The wrist of a telescopic robot forearm moves 260 mm, and its leads must follow. This part guides them along the forearm's side. Datum: the side face of the forearm's clamps; heights from the tubes' axes, lengths from the elbow.

- Clamps: 20 mm thick, 44 mm high, at 328 and 388 mm. Each has two tapped M5 holes in the middle of its side face, 15.5 mm above and below the tubes' axes.
- Moving conduit: 12 mm, corrugated. Its lower run lies still, its bend rolls along by half the stroke, and its upper run slides forward above the nearer tube, whose axis is 24 mm inboard.
- Fixed leads: one of 8 mm and one of 5 mm, laid in without threading their plugs through.
- Junction box: 22 mm long, 28 mm wide, at 358 mm, with an M3 hole in an ear at each end, 30 mm apart. Two sockets face the elbow, 10.5 mm outboard for the conduit and 26.5 mm for the 8 mm lead; the 5 mm lead plugs into the top.
- Loads are only the leads' weight and drag.
- Two a year, with no tooling.

Lanes, lips, a box seat and an eye in one light piece, twice a year: I print it in PA12.

The 2 mm floor runs from 110 to 396 mm. It carries two lanes in line with the two sockets that face the elbow. The conduit's is open and 18 mm wide, so that the 12 mm conduit can lift out as its bend rolls. The other is 8.5 mm wide with lips that leave a 4.5 mm slot; soft leads are pushed in from above and stay.

At the front a 4 mm back plate lies against the clamps, with windows where it isn't needed. Three M5 screws hold it; the conduit crosses the fourth place.

An arm over the clamps carries an eye on the nearer tube's line, 33 mm up. In it the conduit stays at least 3.5 mm above the clamps' tops. The eye is 15 mm in bore, 16 mm long and chamfered at both ends, so that the corrugations slide through without catching.

The part in CadQuery (millimetres):

```python
"""Cable trough. The conduit's lower run lies in its open lane and the upper run slides in its eye; the fixed leads are pushed in under the lips of the narrow lane.
x = 0 is midway between the tubes: the clamps' side face is at x = -46, and outboard is -x. y is the height from the tubes' axes, z the length from the elbow."""

import cadquery as cq

CLEARANCE = {3: 3.4, 5: 5.5}
ARM_CABLE_D = 8
TUBES_APART = 44
CLAMP_SIZE = (92, 44)
CLAMP_T = 20
CLAMP_SIDE_Y = (-15.5, 15.5)
CLAMP_MIDDLES = (-33, 33, 328, 388)
TROUGH_Z, TROUGH_WALL, TROUGH_BACK, TROUGH_H, TROUGH_LIP = (110, 316), 2, 4, 17, 6  # the conduit rolls in a trough beside the nearer tube
EYE_D = 15
EYE_Y = 33
EYE_T = 16
EAR = 8
UNITS = {"Forearm junction": (22, 28, 16)}
SIDE_SOCKETS = {"Forearm junction": (8, -8)}  # place along the face


def block(xs, ys, zs):
    size = [abs(b - a) for a, b in (xs, ys, zs)]
    return cq.Workplane("XY").box(*size, centered=False).translate((min(xs), min(ys), min(zs)))


TROUGH_X, TROUGH_FLOOR = -CLAMP_SIZE[0] / 2, TROUGH_WALL - CLAMP_SIZE[1] / 2 - 1
SLIDE_JUNCTION_AT = (TROUGH_X - TROUGH_BACK - 0.5 - UNITS["Forearm junction"][1] / 2, sum(CLAMP_MIDDLES[2:]) / 2)  # x, z
FIXED_RUN_X = SLIDE_JUNCTION_AT[0] + SIDE_SOCKETS["Forearm junction"][1]
TROUGH_SCREWS = [(y, z) for y in CLAMP_SIDE_Y for z in CLAMP_MIDDLES[2:]][1:]  # the conduit passes over the fourth place

low, top, lane = TROUGH_FLOOR - TROUGH_WALL, TROUGH_FLOOR + TROUGH_H, ARM_CABLE_D / 2 + 0.25
outside, end = FIXED_RUN_X - lane - TROUGH_WALL, CLAMP_MIDDLES[3] + EYE_T / 2
back = (TROUGH_X - TROUGH_BACK, TROUGH_X)

trough = block((outside, TROUGH_X), (low, TROUGH_FLOOR), (TROUGH_Z[0], end))
trough = trough.union(block((TROUGH_X - TROUGH_WALL, TROUGH_X), (low, TROUGH_FLOOR + TROUGH_LIP), TROUGH_Z))
for s in (-1, 1):
    trough = trough.union(block((FIXED_RUN_X + s * lane, FIXED_RUN_X + s * (lane + TROUGH_WALL)), (low, top), TROUGH_Z))
    trough = trough.union(block((FIXED_RUN_X + s * lane, FIXED_RUN_X + s * (lane - TROUGH_WALL)), (top - TROUGH_WALL, top), TROUGH_Z))
trough = trough.union(block(back, (low, EYE_Y), (TROUGH_Z[1] - CLAMP_T, end)))

for ys, zs, radius in (
    ((-8, 2 * EYE_Y), (CLAMP_MIDDLES[2] + EYE_T / 2, end - EYE_T), 8),
    ((top, 2 * EYE_Y), (TROUGH_Z[1] - 2 * CLAMP_T, CLAMP_MIDDLES[2] - EYE_T / 2), 8),
    ((CLAMP_SIZE[1] / 2, 2 * EYE_Y), (TROUGH_Z[1] - CLAMP_T, SLIDE_JUNCTION_AT[1]), 1),
):
    trough = trough.cut(block(back, ys, zs).edges("|X").fillet(radius))

eye_plane = cq.Workplane("XY", origin=(-TUBES_APART / 2, EYE_Y, end))
eye = (
    block((TROUGH_X - TROUGH_BACK, -TUBES_APART / 2), (CLAMP_SIZE[1] / 2 + 0.5, EYE_Y), (end - EYE_T, end))
    .edges("|Z").fillet(1)
    .union(eye_plane.circle(EYE_D / 2 + 2.5).extrude(-EYE_T))
    .cut(eye_plane.circle(EYE_D / 2).extrude(-EYE_T))
    .edges("%CIRCLE").filter(lambda edge: abs(edge.radius() - EYE_D / 2) < 0.01)
    .chamfer(1.2)
)
trough = trough.union(eye)

trough = trough.cut(
    cq.Workplane("YZ", origin=(TROUGH_X - TROUGH_BACK, 0, 0))
    .pushPoints(TROUGH_SCREWS)
    .circle(CLEARANCE[5] / 2)
    .extrude(TROUGH_BACK)
)
trough = trough.cut(
    cq.Workplane("XZ", origin=(SLIDE_JUNCTION_AT[0], TROUGH_FLOOR, SLIDE_JUNCTION_AT[1]))
    .rarray(1, UNITS["Forearm junction"][0] + EAR, 1, 2)
    .circle(CLEARANCE[3] / 2)
    .extrude(TROUGH_WALL)
)

result = trough
```
